This is the inner half of the right-hand wheel pod of a toy robot, the half that fixes the pod to the body; one goes into each of 100,000 robots a year. From a datum on the floor under the body's centre, with x outward, y rearward and z up, it meets the outer half on a plane through x = 68.4 at z = 16 that leans inward 6.5 degrees, with a 32 x 3.2 mm wheel on that plane at y = 31, z = 16 on a shared 2 x 10 mm pin, and three joining screws at (y, z) = (-38, 34), (14, 46) and (-11, 94). The body offers two 5.2 mm bosses that end at y = -1.5, at (x, z) = (43.9, 34) and (37.9, 86), and from below two upright hooks, 2.2 mm thick, at y = -22 and 24, whose toes face the body at x = 57.0 and reach z = 30; a child may pull the pod outward with 90 N at y = -53, z = 32.

A pull at the low front corner tries to swing the pod off the body. If the hooks took it alone, the front one would see 90 x 77 / 46 = 151 N, so this half needs a firm ledge for them. The ledge is 1.6 mm thick, stands 3 mm in from the wall and runs from rim to rim, with 0.15 mm between it and the toes. The hooks enter through slots 3 to 4 mm wide in the rim and inner face.

Two tabs, 14 mm high and 3.2 mm thick, reach to the bosses. Each has a socket 1.4 mm deep that fits over the boss's end, so the boss takes the sideways pull and the screw only clamps. One rib, 1 mm thick and 7 mm high, runs up behind both tabs.

The rest is an ABS shell, injection moulded, with a 1.6 mm wall. Sunk wells take the joining screws on this side, where the body hides them. A rebate receives the outer half's lip, and a round pocket and a bore hold the wheel and its pin.

The part in FreeCAD (millimetres):

```python
"""Right pod inner.

The origin lies at x = 70, y = -8, z = 2 from the datum on the floor under the body's centre.
The left pod's half is drawn, with x outward, and mirrored at the end, so that outward is -x in the result.
"""

import math
import FreeCAD as App
import Part
from FreeCAD import Vector

FRONT, REAR = -1, 1
WALL = 1.6
CORNER_R, ROOT_R = 0.8, 0.4  # inside corners: between walls, and at the roots of ribs and bosses
DRAFT = 0.6
FIT = 0.15  # a side, round a piece that is trapped
LIP, LIP_PLAY = 1.0, 0.1  # one half of each shell has a lip, the other a rebate
SCREW = (2.6, 8)
BOSS_D = 5.2
WELL_D = 5.6
WELL_TUBE_D = 7.6
POD_AT, POD_TILT, POD_DEPTH = (70, -8, 2), 6.5, 15
POD_SEAM, POD_END = (57, 7.5, 116, 25, 17), (49, 13.5, 108, 18, 11)
POD_SCREW_AT, POD_RIB = [(-30, 32), (22, 44), (-3, 92)], (1, 7)  # the rib behind the tabs: thickness and height
POD_TAB_Z, POD_TAB, POD_TAB_HOLE, TAB_FLOOR = (34, 86), (13, 14, 3.2), 7.5, 1.6  # each tab fits over the end of its boss, which takes the pull off the screw
POD_HOOK_Y, POD_HOOK_T, POD_HOOK_Z, POD_HOOK_PLAY = {FRONT: -22, REAR: 24}, 2.2, (12, 23.5), 0.4  # two hooks of the base run from the battery well through the hem into each pod, so that a pull neither swings it nor spreads the skirt
POD_TOE = (6, 6.5)
POD_LEDGE, POD_LEDGE_Z, POD_SLOT_DRAFT = (1.6, 3), 25.8, 3  # the ledge that the toes bear on: thickness and height; the mould's halves shut on each other in the slots under it
REAR_WHEEL_AT, REAR_WHEEL_D, REAR_WHEEL_W, REAR_PIN_L = (68.4, 31, 16), 32, 3.2, 10  # so that the robot stands level with its drum clear of the floor


def tan(degrees):
    return math.tan(math.radians(degrees))


def polar(length, degrees):
    return Vector(length * math.cos(math.radians(degrees)), length * math.sin(math.radians(degrees)), 0)


def plane(origin, x_dir, z_dir):
    """The placement of a plane, from its origin, its x and its normal."""
    x_dir, z_dir = Vector(*x_dir), Vector(*z_dir)
    return App.Placement(Vector(*origin), App.Rotation(x_dir, z_dir.cross(x_dir), z_dir, "ZXY"))


def oblong(x0, x1, y0, y1, height, radius=0, less=0):
    x0, x1, y0, y1 = x0 + less, x1 - less, y0 + less, y1 - less
    if not radius:
        corners = [Vector(x0, y0, height), Vector(x1, y0, height), Vector(x1, y1, height), Vector(x0, y1, height)]
        return Part.makePolygon(corners + corners[:1])
    r = max(radius - less, 0.3)
    centres = [(x0 + r, y0 + r, 180), (x1 - r, y0 + r, 270), (x1 - r, y1 - r, 0), (x0 + r, y1 - r, 90)]
    arcs = [[Vector(x, y, height) + polar(r, turn + more) for more in (0, 45, 90)] for x, y, turn in centres]
    edges = []
    for k, arc in enumerate(arcs):
        edges.append(Part.Arc(*arc).toShape())
        edges.append(Part.LineSegment(arc[2], arcs[(k + 1) % 4][0]).toShape())
    return Part.Wire(edges)


def spun(profile, place):
    """A turned piece, from (radius, height)."""
    points = [polar(r, 37) + Vector(0, 0, height) for r, height in profile]
    face = Part.Face(Part.makePolygon(points + points[:1]))
    return face.revolve(Vector(0, 0, 0), Vector(0, 0, 1), 360).transformed(place.toMatrix())


def peg(place, d, start, end, draft=DRAFT):
    """A round pin, boss or hole along a plane's normal: d across at start, and wider by its draft toward end."""
    return spun([(0, start), (d / 2, start), (d / 2 + abs(end - start) * tan(draft), end), (0, end)], place)


def blade(place, x0, x1, y0, y1, start, end, draft=DRAFT, radius=0):
    """A rib, block or pocket along a plane's normal, wider by its draft toward end."""
    wires = [oblong(x0, x1, y0, y1, start, radius), oblong(x0, x1, y0, y1, end, radius, -abs(end - start) * tan(draft))]
    return Part.makeLoft(wires, True, True).transformed(place.toMatrix())


def sharp_edges(shape, hollow=True):
    """The sharp edges that lie in the hollows of a shape, or those that stand out."""
    found = []
    for edge in shape.Edges:
        faces = shape.ancestorsOfType(edge, Part.Face)
        if len(faces) != 2:
            continue
        middle = edge.valueAt((edge.FirstParameter + edge.LastParameter) / 2)
        a, b = [face.normalAt(*face.Surface.parameter(middle)) for face in faces]
        # beside the edge, square to the bisector of its faces, there is material only in a hollow
        if a.getAngle(b) > math.radians(40) and shape.isInside(middle + (a - b) * 0.02, 1e-5, False) == hollow:
            found.append(edge)
    return found


def pilot(screw, depth, floor=WALL, size=SCREW):
    """The hole that a screw cuts its thread in, with a lead-in."""
    r = round(0.8 * size[0], 1) / 2 + 0.05
    return spun([(0, -floor), (r + 0.3, -floor), (r, -floor - 0.4), (r - (depth - 0.4) * tan(DRAFT), -floor - depth), (0, -floor - depth)], screw)


def clearance(screw, floor=WALL, size=SCREW):
    return peg(screw, size[0] + 0.3, 1, -floor - 1, 0)


def well_tube(screw, length=75, d=WELL_TUBE_D):
    return peg(screw, d, -WALL, length)


def well(screw, length=80, d=WELL_D):
    """A sunk seat for a screw's head."""
    r = SCREW[0] / 2 + 0.15
    return spun([(0, -WALL), (r, -WALL), (r, 0), (d / 2, 0), (d / 2 + length * tan(DRAFT), length), (0, length)], screw)


def rebate(wide=0.6):
    way = Vector(-(LIP + 0.2), 0, 0)
    outer, inner = [Part.Face(pod_section(0, POD_SEAM, less)).extrude(way) for less in ((WALL - LIP_PLAY) / 2, WALL + wide)]
    return outer.cut(inner)


TAB_THINNING = (POD_TAB_HOLE + 1) * tan(DRAFT)


def pod_face_x(z):
    """Where the inner face of the left pod lies."""
    return POD_AT[0] - POD_DEPTH - (z - POD_AT[2]) * tan(POD_TILT)


YZ = plane((0, 0, 0), (0, 1, 0), (1, 0, 0))
POD_SCREWS = [plane((-z * tan(POD_TILT) - WALL, y, z), (0, 0, -1), (-1, 0, 0)) for y, z in POD_SCREW_AT]
POD_WHEEL = plane(Vector(*REAR_WHEEL_AT) - Vector(*POD_AT), (0, 0, 1), (1, 0, 0))
WHEEL_ROOM = REAR_WHEEL_W / 2 + 0.6
POD_TABS = [plane(Vector(pod_face_x(z) - POD_TAB_HOLE, TAB_THINNING - POD_TAB[2], z) - Vector(*POD_AT), (0, 0, -1), (0, -1, 0)) for z in POD_TAB_Z]
POD_LEDGE_X = pod_face_x(POD_LEDGE_Z) + WALL + POD_LEDGE[1]
POD_TOE_X = POD_LEDGE_X + FIT


def pod_outline(sizes, less=0, bow=1.5):
    """A rounded triangle with bowed sides, as (y, z)."""
    half, bottom, top, low_r, top_r = (size - less * way for size, way in zip(sizes, (1, -1, 1, 1, 1)))
    low, high = Vector(half - low_r, bottom + low_r + bow, 0), Vector(0, top - top_r, 0)
    way = high - low
    normal = math.degrees(math.atan2(way.y, way.x) - math.acos((low_r - top_r) / way.Length))
    flank, under = math.degrees(4 * bow / way.Length), math.degrees(2 * bow / low.x)
    a, b, c = low + polar(low_r, under - 90), low + polar(low_r, normal - flank), high + polar(top_r, normal + flank)
    right = [a, low + polar(low_r, -30), b, (b + c) * 0.5 + polar(bow, normal), c]
    ring = [*right, Vector(0, top, 0), *(Vector(-p.x, p.y, 0) for p in reversed(right)), Vector(0, a.y - bow, 0), a]
    return Part.Wire([Part.Arc(*ring[k:k + 3]).toShape() for k in range(0, 12, 2)])


def pod_plane(x):
    """A pod's sections lean in at the top; this one meets the floor at x."""
    return plane((x, 0, 0), (0, 1, 0), (1, 0, tan(POD_TILT)))


def pod_section(x, sizes, less=0):
    return pod_outline(sizes, less).transformed(pod_plane(x).toMatrix())


def pod_body(wall=0):
    """The inner half of a pod, its edge rounded like a quarter ellipse; or the room in it."""
    turns = [polar(1, 3 + 8.5 * k) for k in range(9)]
    first, last, sections = turns[0], turns[-1], []
    for turn in turns:
        fall, rise = (first.x - turn.x) / (first.x - last.x), (turn.y - first.y) / (last.y - first.y)
        sizes = [a + (b - a) * fall for a, b in zip(POD_SEAM, POD_END)]
        sections.append(pod_section((wall - POD_DEPTH) * rise, sizes, wall * (1 - 0.72 * fall)))
    return Part.makeLoft(sections, True, False, False, 8)


def wheel_room():
    return peg(POD_WHEEL, REAR_WHEEL_D + 1.6, -WHEEL_ROOM, WHEEL_ROOM, 0)


def tab_socket(tab):
    return peg(tab, BOSS_D + 0.15, -TAB_FLOOR, -POD_TAB[2] - 1, 2)


def pod_ribs():
    """One rib runs up behind both tabs, and a low one along the pod is the ledge for the hooks of the base, each from rim to rim."""
    (thick, high), y, z, half = POD_RIB, -POD_AT[1] - POD_TAB[2] / 2, POD_LEDGE_Z - POD_AT[2], POD_LEDGE[0] / 2
    level = pod_plane(WALL + high - POD_DEPTH)
    return [blade(level, y - thick / 2, y + thick / 2, -10, 130, 0, -high - WALL), blade(YZ, -70, 70, z - half, z + half, POD_LEDGE_X - POD_AT[0], -35)]


def hook_slots():
    """The hooks of the base come up through the pod's rim and inner face."""
    half, top = POD_HOOK_T / 2 + POD_HOOK_PLAY, POD_HOOK_Z[1] + POD_HOOK_PLAY - POD_AT[2]
    end = POD_TOE_X + POD_TOE[0] + POD_HOOK_PLAY - POD_AT[0]
    return [blade(YZ, y - POD_AT[1] - half, y - POD_AT[1] + half, 0, top, end, -25, POD_SLOT_DRAFT, CORNER_R) for y in POD_HOOK_Y.values()]


def round_room(room):
    """Rounds the corners of the room in a shell, and so the roots of its ribs and bosses; the seam stays sharp."""
    to_seam = pod_plane(0).inverse()
    return room.makeFillet(ROOT_R, [edge for edge in sharp_edges(room, hollow=False) if to_seam.multVec(edge.CenterOfMass).z < -0.01])


def pod_half():
    # the room rises past the leaning seam round each screw, so that the tubes get square ends
    room = pod_body(WALL).fuse([peg(screw, WELL_TUBE_D + 4, 0, -WALL - 2, 0) for screw in POD_SCREWS])
    room = room.cut([well_tube(screw, 30) for screw in POD_SCREWS])
    room = room.cut(pod_ribs())
    room = round_room(room)
    room = room.cut(peg(POD_WHEEL, BOSS_D + 1, 3, -20))

    half = pod_body()
    long, high, thick = POD_TAB
    for tab in POD_TABS:
        root, y, z = tab.Base.x + POD_TAB_HOLE + 1, -POD_AT[1], tab.Base.z
        half = half.fuse(blade(YZ, y - thick, y, z - high / 2, z + high / 2, root, root - long - 1, -DRAFT, CORNER_R))
    half = half.makeFillet(ROOT_R, sharp_edges(half))
    half = half.fuse([peg(screw, WELL_TUBE_D + 2, 0, -WALL - 1, 0) for screw in POD_SCREWS])
    half = half.cut(room)
    half = half.cut([rebate(), *(well(screw, 30) for screw in POD_SCREWS), *hook_slots()])
    for tab in POD_TABS:
        half = half.cut([clearance(tab, POD_TAB[2]), tab_socket(tab)])
    half = half.cut(wheel_room())
    return half.cut(pilot(POD_WHEEL, REAR_PIN_L / 2 - WHEEL_ROOM + 0.1, WHEEL_ROOM))


piece = pod_half()

result = piece.mirror(Vector(0, 0, 0), Vector(1, 0, 0))
Part.show(result)
```
